An axle drive warms from cold to 130 °C and must breathe, or pressure will push oil past its seals. Design the piece that joins its aluminium housing to a breather hose.

The housing has a 14 mm bore to H7 (14.000 to 14.018 mm) in the middle of a 20 mm spot face, which is the datum. The bore points up in the car. It opens into the gear room 14 mm below the face, though the drill runs on to 22 mm. In that room a large gear throws oil about. Air must pass, but spray should not reach the hose. The hose has a 16 mm bore and is pushed on by hand at the car; it must not slide off by itself. No more than 25 mm may stand out from the face. The outside sees salt and spray. The joint to the housing is never undone. We fit one in each unit, 20,000 a year.

Since the joint is never undone, a press fit replaces a thread. The shank is 14.05 mm across, measured over the zinc, and so 0.05 mm tight in the aluminium, with a tapered end to start it. A 17 mm collar stops it on the spot face.

Heat sets that size. With its zinc plating the shank is held to ±0.009 mm, so the slackest pair is 14.041 - 14.018 = 0.023 mm tight. From 20 to 130 °C the aluminium outgrows the steel by 14 x 110 x 0.00001 = 0.015 mm, which leaves 0.008 mm. A shank of 14.04 mm would be only 0.013 mm tight in the slackest pair, and could come loose when hot.

The piece is round throughout, so it is turned from free-cutting steel 11SMnPb30 and zinc plated against salt.

For the hose there is a 16 mm neck behind an 18 mm barb. The barb tapers to 15 mm at the mouth, so the hose starts easily and is stretched over the crest, which then holds it. The nipple stands 17 mm out.

An 11 mm bore would let spray straight into the hose. It therefore stops at a floor near the inner end, with a single 3 mm hole. Air from slow warming passes that easily, while most droplets strike the floor and fall back.

CAD program (OpenSCAD, mm):

```openscad
// Nipple.

$fn = 96;

VENT_D = 14;
PRESS = 0.025;  // interference on the radius, over the zinc: the shank stays tight at 130 C
NIPPLE_BORE = 11;
NIPPLE_L = 17;
NIPPLE_IN = 14;
ORIFICE = 3;  // a floor with a small hole keeps the spray out of the hose
NIPPLE = [
    [ORIFICE / 2, -NIPPLE_IN],
    [6.5, -NIPPLE_IN],
    [VENT_D / 2 + PRESS, 1 - NIPPLE_IN],
    [VENT_D / 2 + PRESS, 0],
    [8.5, 0],
    [8.5, 5],
    [8, 5.5],
    [8, 9],
    [9, 9.5],
    [9, 11.5],
    [7.5, NIPPLE_L],
    [NIPPLE_BORE / 2, NIPPLE_L],
    [NIPPLE_BORE / 2, -10.5],
    [ORIFICE / 2, -12]
];

rotate_extrude()
    polygon(NIPPLE);
```
